- Clamps a gas coupling in a sheet panel.
- Datum: the coupling's shoulder, against the panel's back. The panel takes the first 1.5 mm, and a washer of 36 mm outside diameter the next 1.5.
- The coupling has a 1-20 UNEF thread, full from 3.5 mm onward.
- A hose's nut screws onto the same thread from outside. When home, its mouth is 9.5 mm from the shoulder; it must not touch the clamping nut.
- The hose's nut is 30.16 mm across flats. A second coupling sits 72 mm away.
- The hose hangs with 3 kg and is done up by spanner, often.
- Indoors, handled, in full view.
- 600 a year.

The room along the thread sets the height. Between the washer at 3 mm and the hose's nut at 9.5 there are 6.5 mm. A nut 5 mm high leaves a gap of 1.5, so the hose's nut always tightens on its own seal. About 4.5 mm of full thread is engaged, three and a half turns, which is ample for clamping a panel.

The hexagon is 30.16 across flats, so the hose's spanner fits this nut too, and its corners stay within the 36 mm washer.

Stainless 304 needs no coating that a spanner could chip. Hexagon bar is bored, threaded and parted on the lathe, then tumbled to take off the burrs.

The model, in build123d:

```python
"""Coupling nut. z = 0 is its face on the washer, 3 mm from the coupling's shoulder."""

from build123d import *

UNEF_1 = (25.4, 1.27)
NUT_HEX = 30.16
PANEL_NUT_H = 5


def turn(*profile, mode=Mode.ADD):
    """Revolves corners (radius, z) about z; a third number chamfers its corner."""
    with BuildSketch(Plane.XZ) as half:
        Polygon(*(corner[:2] for corner in profile), align=None)
        for r, z, size in (corner for corner in profile if len(corner) == 3):
            chamfer(half.vertices().sort_by_distance((r, z))[0], size)
    revolve(half.sketch, Axis.Z, mode=mode)


def rod(d, z0, z1, places=((0, 0),), mode=Mode.ADD):
    with Locations(*places), Locations((0, 0, (z0 + z1) / 2)):
        Cylinder(d / 2, abs(z1 - z0), mode=mode)


def bore(d, z0, z1, places=((0, 0),)):
    rod(d, z0, z1, places, Mode.SUBTRACT)


def flats(across, z0, z1, sides=6):
    """Trims a round to a hexagon or a square."""
    with BuildSketch(Plane.XY.offset(z0)) as scrap:
        Circle(across)
        RegularPolygon(across / 2, sides, major_radius=False, mode=Mode.SUBTRACT)
    extrude(scrap.sketch, z1 - z0, mode=Mode.SUBTRACT)


def hexagon(across, z0, z1):
    """A hexagon with chamfered corners; it is a part's first feature."""
    r, corner, edge = 0.49 * across, 0.59 * across, 0.05 * across
    turn((0, z0), (r, z0), (corner, z0 + edge), (corner, z1 - edge), (r, z1), (0, z1))
    flats(across, z0, z1)


across = NUT_HEX
d = UNEF_1[0]
height = PANEL_NUT_H

with BuildPart() as nut:
    hexagon(across, 0, height)
    bore(d, 0, height)

result = nut.part
```
